Heights below are from a quadcopter pod's seam, on the rotor's axis. The part takes the motor's torque to the rotor shaft: 0.042 N m at 5,200 rpm.

The motor's pinion has 11 teeth, module 0.5, 20°, profile shift +0.35, thinned by 0.04 mm. It stands 18 mm from the axis and spans z = 9.5 to 15. The rotor shaft is 4.1 mm across from z = 9 up to a 9 mm collar, whose underside is at z = 24; it can be knurled between z = 11 and 17. Below, a ball bearing's face is at z = 8. Its inner ring is 5.6 mm across and its outer ring starts at 5.9 mm. The shaft needs 0.2 mm of end play between the collar and that bearing, and this part sets it.

The pod's cover is domed: keep within 19 mm of the axis up to z = 15, within 10 mm from there to the collar, and under the roof at z = 25. Backlash: 0.15 mm. Every gram flies. Annual need: 200,000.

At 18 mm centres and module 0.5 the wheel has 72 - 11 = 61 teeth, shifted by -0.35 to suit the pinion and thinned by 0.11 mm. The tooth force is only 0.042/0.01525 = 2.8 N. Moulded acetal with a 4 mm face carries that, and runs quietly with little grease.

To save weight, a 1.4 mm web joins rim and hub, with five 5.6 mm holes in it.

The hub is long because it also works as the spacer. It is pressed up against the collar at z = 24 and ends at z = 8.2, so 0.2 mm of play remains. Its lower end narrows to 5.8 mm and can touch only the bearing's inner ring. The bore is 4.06 mm over the knurl, 0.04 mm tight, and eased elsewhere.

Five ribs brace the hub above the web. They reach 5.8 mm from the axis, 1.3 mm past the collar, so the gate's scar on one rib's end stays off the seat.

The part in FreeCAD (millimetres):

```python
"""Main gear."""

import math
import FreeCAD as App
import Part
from FreeCAD import Vector

DRAFT = 0.7
MODULE = 0.5
GEAR_TEETH = 61
SHIFT = 0.35
GEAR_BACKLASH = 0.11
MOTOR_FACE = 6.5
DECK = 1.5
DECK_TOP = MOTOR_FACE + DECK
BEARING_RACE = 5.6
SHAFT_D = 4.1
END_PLAY = 0.2
GEAR_Z, GEAR_FACE, GEAR_RIM, GEAR_HUB, GEAR_HUB_TOP = 10.2, 4, 26, 7.4, 24
GEAR_HOLES, GEAR_HOLE_D, GEAR_HOLE_R = 5, 5.6, 8.4
GEAR_FIT = 0.04
GEAR_RIB, GEAR_RIB_R = 1.2, 5.8  # the hub's ribs reach past the collar, so the gate's scar on one of them is off the seat
KNURL = (11, 17)


def tan(degrees):
    return math.tan(math.radians(degrees))


def rib(x0, x1, y0, y1, root, tip, draft=DRAFT):
    """A drafted block along z, with these sizes at its tip."""
    grown = (tip - root) * tan(draft)
    # a wedge narrows along y, so it is stood up along z
    block = Part.makeWedge(x0 - grown, root, -y1 - grown, -y1, x0,
                           x1 + grown, tip, -y0 + grown, -y0, x1)
    return block.rotated(Vector(0, 0, 0), Vector(1, 0, 0), 90)


def gear_outline(teeth, shift, backlash):
    """Involute teeth of 20 degrees, with a tooth on +x."""
    pitch_r = MODULE * teeth / 2
    base = pitch_r * math.cos(math.radians(20))
    tip = pitch_r + MODULE * (1 + shift)
    root = pitch_r + MODULE * (shift - 1.25)

    def involute(r):
        return math.sqrt((r / base) ** 2 - 1) - math.acos(base / r) if r > base else 0

    def half(r):
        thickness = MODULE * (math.pi / 2 + 2 * shift * tan(20)) - backlash
        return math.degrees(thickness / (2 * pitch_r) + involute(pitch_r) - involute(r))

    def at(r, angle):
        return Vector(r * math.cos(math.radians(angle)), r * math.sin(math.radians(angle)), 0)

    radii, step, edges = (root, (root + tip) / 2, tip), 360 / teeth, []
    for middle in (k * step for k in range(teeth)):
        edges += [
            Part.Arc(*[at(r, middle - half(r)) for r in radii]).toShape(),
            Part.LineSegment(at(tip, middle - half(tip)), at(tip, middle + half(tip))).toShape(),
            Part.Arc(*[at(r, middle + half(r)) for r in radii[::-1]]).toShape(),
            Part.LineSegment(at(root, middle + half(root)), at(root, middle + step - half(root))).toShape(),
        ]
    return Part.Face(Part.Wire(edges))


def make_main_gear():
    """Acetal wheel with a web, lightening holes and a long ribbed hub, pressed up against the shaft's collar"""
    web_low, web_top, low = GEAR_Z + 1.3, GEAR_Z + GEAR_FACE - 1.3, DECK_TOP + END_PLAY
    bore, hub, rim = (SHAFT_D - GEAR_FIT) / 2, GEAR_HUB / 2, GEAR_RIM / 2
    origin, axis = Vector(0, 0, 0), Vector(0, 0, 1)

    outline = gear_outline(GEAR_TEETH, -SHIFT, GEAR_BACKLASH).translated(Vector(0, 0, GEAR_Z))
    teeth = outline.extrude(Vector(0, 0, GEAR_FACE))
    teeth = teeth.cut(Part.makeCylinder(rim, GEAR_FACE + 2, Vector(0, 0, GEAR_Z - 1)))

    profile = [
        (bore + 0.3, low), (BEARING_RACE / 2 + 0.1, low), (BEARING_RACE / 2 + 0.3, low + 0.5),
        (hub, low + 0.5), (hub + 0.2, web_low), (rim + 0.5, web_low), (rim + 0.5, web_top),
        (hub + 0.1, web_top), (hub - 0.3, GEAR_HUB_TOP), (bore + 0.3, GEAR_HUB_TOP),
        (bore + 0.15, KNURL[1]), (bore, KNURL[1] - 0.3), (bore, KNURL[0]), (bore + 0.15, KNURL[0] - 0.3),
    ]
    # drawn on -x, so that the hub's seam is inside a rib
    points = [Vector(-r, 0, z) for r, z in profile]
    web = Part.Face(Part.makePolygon(points + points[:1])).revolve(origin, axis, 360)
    gear = teeth.fuse(web).removeSplitter()

    hole = Part.makeCylinder(GEAR_HOLE_D / 2, web_top - web_low, Vector(GEAR_HOLE_R, 0, web_low))
    gear = gear.cut([hole.rotated(origin, axis, k * 360 / GEAR_HOLES) for k in range(GEAR_HOLES)])

    hub_rib = rib(hub - 0.6, GEAR_RIB_R, -GEAR_RIB / 2, GEAR_RIB / 2, web_top, GEAR_HUB_TOP)
    ribs = [hub_rib.rotated(origin, axis, 180 + k * 360 / GEAR_HOLES) for k in range(GEAR_HOLES)]
    return gear.multiFuse(ribs).removeSplitter()


result = make_main_gear()
Part.show(result)
```
